- Carries a 5 mm pad under the top of a patient's thigh, in the gap between a cloth sling and the frame's hip-end crosspiece.
- Datum: the plane through the frame's side-tube axes, and its middle line.
- Crosspiece: 12.7 mm steel tube, centre 53 mm below the datum. The tray stands on it.
- The sling ends 82 mm from the crosspiece's axis, toward the knee, at the middle thigh setting.
- At the shortest setting the tray slides 78 mm toward the knee, under the sling and over a bow of 15 mm tube. At the middle, the sling's underside is 37.5 mm below the datum and the bow's top 47.5 mm.
- The bow is level for 54 mm to each side, then rises at up to 43°.
- Load: half a 20 kg thigh, 100 N. Wiped with disinfectant.
- 200 a year.

Space decides this part. The crosspiece's top is 46.7 mm below the datum and the sling's underside 37.5 mm, which leaves 9.2 mm for tray, pad and clearance. Sheet of 1.5 mm with the 5 mm pad leaves 2.7 mm. Underneath it is tighter: as drawn, the tray clears the bow's top by only 0.8 mm, and a droop of 0.6° would set its free edge on the bow. It must therefore be welded with the free edge 1 mm high, which leaves 1.5 mm over the bow at the shortest setting and 1.7 mm under the sling.

A flat tray wide enough for a thigh would strike the bow where it rises. I therefore fold up a wing on each side: a flat bottom 70 mm wide, then 64 mm at 24°. The trough is about 187 mm wide, follows both bow and sling, and cradles the leg. The folds also stiffen it where it overhangs the crosspiece.

It is 78 mm long and starts 2 mm behind the crosspiece's axis, so it ends 6 mm short of the sling at the middle setting. The free corners are rounded to 8 mm for skin and cloth.

S235 is laser cut and folded, and welds to the steel crosspiece along the flat bottom. Bare, it would rust under the disinfectant, so tray and crosspiece are chromed together after welding.

CAD program (FreeCAD, mm):

```python
"""Hip tray, at the middle thigh setting.

The origin is on the knee's axis, in the datum plane and on its middle line; x points from hip to knee, z up.
The crosspiece's axis is at x = -281.
"""

import FreeCAD as App
import Part
from FreeCAD import Vector
from math import cos, radians, sin, tan

INNER_D = 12.7
HIP_BOW_DROP = 53
TRAY_X, TRAY_T, TRAY_FLAT, TRAY_SLOPE, TRAY_WING, TRAY_CORNER = (205, 283), 1.5, 35, 24, 64, 8  # TRAY_X is measured from the knee's axis toward the hip; the tray passes between sling and bow when the thigh is set short
TRAY_DROP = HIP_BOW_DROP - INNER_D / 2


def polar(r, angle, centre=(0, 0)):
    return (centre[0] + r * cos(radians(angle)), centre[1] + r * sin(radians(angle)))


def trough(drop, t, radius, crease):
    """Half of a shallow trough along the thigh; its underside is creased so far from the middle."""
    taken = (radius + t) * tan(radians(TRAY_SLOPE / 2))
    pivot = (crease - taken, -drop + radius + t)
    under = [polar(radius + t, -90 + TRAY_SLOPE * share, pivot) for share in (0, 0.5, 1)]
    upper = [polar(radius, -90 + TRAY_SLOPE * share, pivot) for share in (0, 0.5, 1)]
    under_tip = polar(TRAY_WING - taken, TRAY_SLOPE, under[-1])
    upper_tip = polar(t, TRAY_SLOPE + 90, under_tip)

    def points(*yz):
        return [Vector(-TRAY_X[0], y, z) for y, z in yz]

    edges = [
        Part.LineSegment(*points((0, -drop), under[0])),
        Part.Arc(*points(*under)),
        Part.LineSegment(*points(under[-1], under_tip)),
        Part.LineSegment(*points(under_tip, upper_tip)),
        Part.LineSegment(*points(upper_tip, upper[-1])),
        Part.Arc(*points(*reversed(upper))),
        Part.LineSegment(*points(upper[0], (0, -drop + t))),
        Part.LineSegment(*points((0, -drop + t), (0, -drop))),
    ]
    return Part.Face(Part.Wire([e.toShape() for e in edges]))


half = trough(TRAY_DROP, TRAY_T, TRAY_T, TRAY_FLAT).extrude(Vector(TRAY_X[0] - TRAY_X[1], 0, 0))
corners = [e for e in half.Edges if abs(e.Length - TRAY_T) < 1e-4 and e.CenterOfMass.y > TRAY_FLAT + TRAY_WING / 2]
half = half.makeFillet(TRAY_CORNER, corners)

result = half.fuse(half.mirror(Vector(0, 0, 0), Vector(0, 1, 0))).removeSplitter()
Part.show(result)
```
